A thin round counter needs a stiffener on each flank, two in all, to carry about 12 N of wares apiece between the panels that cross below. Each lies on a straight line 247 mm from the counter's centre and ends at a rim whose inner face has a radius of 498.4 mm. Measured from the line's middle, it drops into open-topped slots, 1.7 mm wide and 30 mm deep, at -370, -171, 0, 100, 235 and 370 mm, and its top must lie flush under the counter, in dry surroundings.

The longest free span is 199 mm, so the load is small: 0.014 N/mm × 199² / 8 = 69 N mm. A 1.5 mm card web, 30 mm deep, sees about 0.3 MPa. What counts more is that it runs unbroken from rim to rim and keeps the counter flat.

So the web has no slots of its own. It fills the 30 mm slots of the crossing panels and ends level with their tops.

The web measures 865 mm between its folds. At each end a 20 mm flap is scored and folded by 61 degrees, the angle at which it lies against the round rim, and gives about 550 mm² for glue beyond the rounded bend. The blank is a plain laser-cut strip.

CAD program (FreeCAD, mm):

```python
"""Side rib."""

import FreeCAD as App
import Part
from FreeCAD import Vector
from math import acos, cos, degrees, radians, sin, sqrt, tan

BOARD = 1.5
GLUE = 0.1
COUNTER_R = 500
RIM_IN = COUNTER_R - BOARD - GLUE
RIB_FLAP = 20
SIDE_RIB = (247, BOARD, 30)


def polar(r, angle):
    return Vector(r * cos(radians(angle)), 0, r * sin(radians(angle)))


def arc(length, r):
    """The angle that a length takes up on a radius."""
    return degrees(length / r)


def half_chord(r, offset):
    return sqrt(r * r - offset * offset)


def flap_fold(offset, flap, r):
    """The fold that lays a flap against a round wall, at the end of a panel that stands so far off the axis."""
    return degrees(acos(offset / r)) + arc(flap / 2, r)


def angle_section(leg_a, leg_b, thickness, fold):
    """A folded strip's section: the heel at the origin, leg a along x; the inside radius is one thickness."""
    way, normal = polar(1, 180 - fold), polar(1, 90 - fold)
    centre = Vector(2 * thickness * tan(radians(fold / 2)), 0, 2 * thickness)
    outer = [centre + polar(2 * thickness, -90 - turn) for turn in (0, fold / 2, fold)]
    inner = [centre + polar(thickness, -90 - turn) for turn in (fold, fold / 2, 0)]
    end_a, end_b = Vector(leg_a, 0, 0), way * leg_b
    top_a, top_b = end_a + Vector(0, 0, thickness), end_b + normal * thickness
    lines = [
        Part.LineSegment(end_a, outer[0]),
        Part.Arc(*outer),
        Part.LineSegment(outer[2], end_b),
        Part.LineSegment(end_b, top_b),
        Part.LineSegment(top_b, inner[0]),
        Part.Arc(*inner),
        Part.LineSegment(inner[2], top_a),
        Part.LineSegment(top_a, end_a),
    ]
    return Part.Face(Part.Wire([line.toShape() for line in lines]))


def flanged(ends, folds, flap, height, thickness):
    """A web along x that hangs from y = 0, with a flap folded toward +z at each end."""
    half = (ends[1] - ends[0]) / 2
    down = Vector(0, -height, 0)
    first = angle_section(half, flap, thickness, folds[0]).extrude(down)
    first = first.translated(Vector(ends[0], 0, 0))
    second = angle_section(half, flap, thickness, folds[1]).extrude(down)
    second = second.mirror(Vector(0, 0, 0), Vector(1, 0, 0)).translated(Vector(ends[1], 0, 0))
    return first.fuse(second).removeSplitter()


def rib_web(offset, thickness, depth):
    """Ends and folds of a rib on a chord of the rim, to which its flaps are glued."""
    back = offset + thickness / 2
    reach, fold = half_chord(RIM_IN, back), flap_fold(back, RIB_FLAP, RIM_IN)
    return (-reach, reach), (fold, fold), RIB_FLAP, depth, thickness


result = flanged(*rib_web(*SIDE_RIB))
Part.show(result)
```
